- Closes the front or back of a clock's base between two corner blocks; two per clock, 20,000 a year.
- Datum: the middle of the panel's outer face, at the underside of the deck above.
- The corner blocks' inner faces are at ±88.5 mm along the panel. The blocks are 25.5 mm tall, and the panel ends level with them.
- Tapping screws, 2.2 mm, come down through the deck at ±45 mm, 7 mm behind the outer face, into a plastic frame. They clamp whatever lies between deck and frame.
- The frame's edge stands 2.3 mm behind the outer face.
- At each end another panel stands square to this one and is held the same way at the same height. The two share the corner along a 45° line.
- The front one has a decorative band, 13 mm high, glued on.
- Load: fingers only. Visible, indoors.

An angle does the job: a wall to be seen and a flange for the screws to clamp. It is blanked from 1 mm brass C260 strip, bent once, and lacquered. The wall clears the frame's edge by 1.3 mm.

It is 176.6 mm long, which leaves 0.2 mm at each block, and 25.5 mm high. The flange is 11 mm wide, so the 2.4 mm screw holes keep 2.8 mm of metal to its edge. They also lie nearly 4 mm clear of the bend, which has a 1 mm inside radius, and so stay round.

Both flange ends are cut at 45°, starting 3 mm behind the face, so that the neighbouring flanges don't overlap in the corner. The wall is plain and flat, which suits the glued band and lets one part serve front and back.

The model, in CadQuery:

```python
"""Long panel."""

import cadquery as cq

TAPPING_CLEAR = 2.4
SKIRT_X = 94.5
SKIRT_H = 25.5
BLOCK = 6
PANEL_T = 1
PANEL_GAP = 0.2
FLANGE, FLANGE_HOLE, LONG_SCREW_X = 11, 7, 45
LONG_PANEL = 2 * (SKIRT_X - BLOCK - PANEL_GAP)


def folded(thickness, radius, width):
    """A strip along y, folded to an angle in the xz plane."""
    outer = radius + thickness
    return (
        cq.Workplane("XZ")
        .moveTo(0, -SKIRT_H)
        .lineTo(0, -outer)
        .tangentArcPoint((outer, 0), relative=False)
        .lineTo(FLANGE, 0)
        .lineTo(FLANGE, -thickness)
        .lineTo(outer, -thickness)
        .tangentArcPoint((thickness, -outer), relative=False)
        .lineTo(thickness, -SKIRT_H)
        .close()
        .extrude(width / 2, both=True)
    )


length = LONG_PANEL
screws = (-LONG_SCREW_X, LONG_SCREW_X)

piece = folded(PANEL_T, PANEL_T, length)
piece = piece.edges("|Z and >X").chamfer(FLANGE - 3)  # where two flanges meet
result = (
    piece.copyWorkplane(cq.Workplane("XY"))
    .pushPoints([(FLANGE_HOLE, y) for y in screws])
    .hole(TAPPING_CLEAR)
)
```
